Under the carriage of a robot track, a small felt gear oils the drive pinion, and this piece holds the felt's fixed pin. Take the pin's axis as datum. The pinion's axis is 68.4 mm to one side, with a hub of 31 mm radius. On the other side, 59.8 mm away, two M8 threads stand 26 mm apart in the underside of the carriage plate. The pin has an M12 thread with a nut on top, and its shoulder must bear upwards on a face 60 mm below that plate. Drag on the felt, 16 mm below that face, stays under 50 N. An oil elbow on the pin needs the space above it. Oil and weld dust are about. Quantity: 120 a year.

The piece has to step down 60 mm from the plate and leave the space above the pin open. A Z folded from one strip does that without a weld. It is laser-cut from 5 mm S235, 54 mm wide, and zinc-plated against rust.

The upper leg lies against the plate and takes two M8 screws. The lower leg's underside is the face for the pin's shoulder. The web stands 25 mm from the pin's axis, which leaves room for a socket on the M12 nut. The lower leg ends 16 mm beyond the axis, 21 mm short of the pinion's hub.

With 50 N at the felt, the upper bend sees 50 x 76/(54 x 5²/6) = 17 MPa. The holes are 9 mm for the screws and 12.5 mm for the pin, and that play lets the felt be pushed into mesh before tightening.

CAD program (FreeCAD, mm):

```python
"""Felt bracket. Z = 0 is the underside of the carriage plate, with Z upwards. The pin's axis is at X = 0, Y = -404.2, and the pinion lies toward +Y."""

import FreeCAD as App
import Part
from FreeCAD import Vector
from math import pi, sin, tan

CLEAR = {4: 4.5, 5: 5.5, 6: 6.6, 8: 9, 10: 11, 12: 13.5, 16: 17.5, 20: 22}
TOOTH_PITCH = 10
RACK_PITCH_LINE = 26
RACK_BACK = 270
RACK_Y = -RACK_BACK - RACK_PITCH_LINE
PINION_TEETH = 25
PINION_R = PINION_TEETH * TOOTH_PITCH / (2 * pi)
FELT_TEETH, FELT_W, FELT_Z = 18, 30, 214.5  # runs on the pinion, which oils whatever part of the rack is in use
FELT_R = FELT_TEETH * TOOTH_PITCH / (2 * pi)
FELT_Y = RACK_Y - 2 * PINION_R - FELT_R
FELT_PIN_L = 31
SADDLE_Z = 305
FELT_ARM_T, FELT_ARM_W, FELT_ARM_HOLE_D, FELT_ARM_YS, FELT_SCREW_X, FELT_SCREW_Y = 5, 54, 12.5, (-388, -432, -480), 13, -464
FELT_ARM_Z = FELT_Z + (FELT_W + FELT_PIN_L) / 2
SIDES = (-1, 1)
FELT_LOW = FELT_ARM_Z + FELT_ARM_T / 2 - SADDLE_Z
FELT_FOLD = [(FELT_ARM_YS[0], FELT_LOW), (FELT_ARM_YS[1], FELT_LOW), (FELT_ARM_YS[1], -FELT_ARM_T / 2), (FELT_ARM_YS[2], -FELT_ARM_T / 2)], FELT_ARM_T, FELT_ARM_T


def rounded(corners):
    """A polygon in the YZ plane from (y, z) or (y, z, radius)."""
    points = [Vector(0, c[0], c[1]) for c in corners]
    edges, ends = [], []
    for i, (y, z, *radius) in enumerate(corners):
        p = points[i]
        if radius:
            r = radius[0]
            a = (points[i - 1] - p).normalize()
            b = (points[(i + 1) % len(points)] - p).normalize()
            half = a.getAngle(b) / 2
            start, end = p + a * (r / tan(half)), p + b * (r / tan(half))
            middle = p + (a + b).normalize() * (r / sin(half) - r)
            arc = [Part.Arc(start, middle, end).toShape()]
        else:
            start, end, arc = p, p, []
        if ends:
            edges.append(Part.LineSegment(ends[-1][1], start).toShape())
        edges += arc
        ends.append((start, end))
    edges.append(Part.LineSegment(ends[-1][1], ends[0][0]).toShape())
    return Part.Face(Part.Wire(edges))


def folded(line, t, r):
    """The section of a folded sheet."""
    points = [Vector(0, y, z) for y, z in line]
    ways = [(b - a).normalize() for a, b in zip(points, points[1:])]
    edges = {1: [], -1: []}
    for point, a, b in zip(points, [ways[0], *ways], [*ways, ways[-1]]):
        turn = a.cross(b).x
        mitre = Vector(0, -a.z - b.z, a.y + b.y) * (1 / (1 + a.dot(b)))
        for side in SIDES:
            p = point + mitre * (side * t / 2)
            edges[side].append((p.y, p.z, r if turn * side > 0 else r + t) if abs(turn) > 1e-9 else (p.y, p.z))
    return rounded(edges[-1] + edges[1][::-1])


section = folded(*FELT_FOLD).translated(Vector(-FELT_ARM_W / 2, 0, 0))
bracket = section.extrude(Vector(FELT_ARM_W, 0, 0))

bottom = FELT_LOW - FELT_ARM_T
depth = FELT_ARM_T - bottom
holes = [Part.makeCylinder(CLEAR[8] / 2, depth, Vector(s * FELT_SCREW_X, FELT_SCREW_Y, bottom)) for s in SIDES]
holes.append(Part.makeCylinder(FELT_ARM_HOLE_D / 2, depth, Vector(0, FELT_Y, bottom)))

result = bracket.cut(holes)
Part.show(result)
```
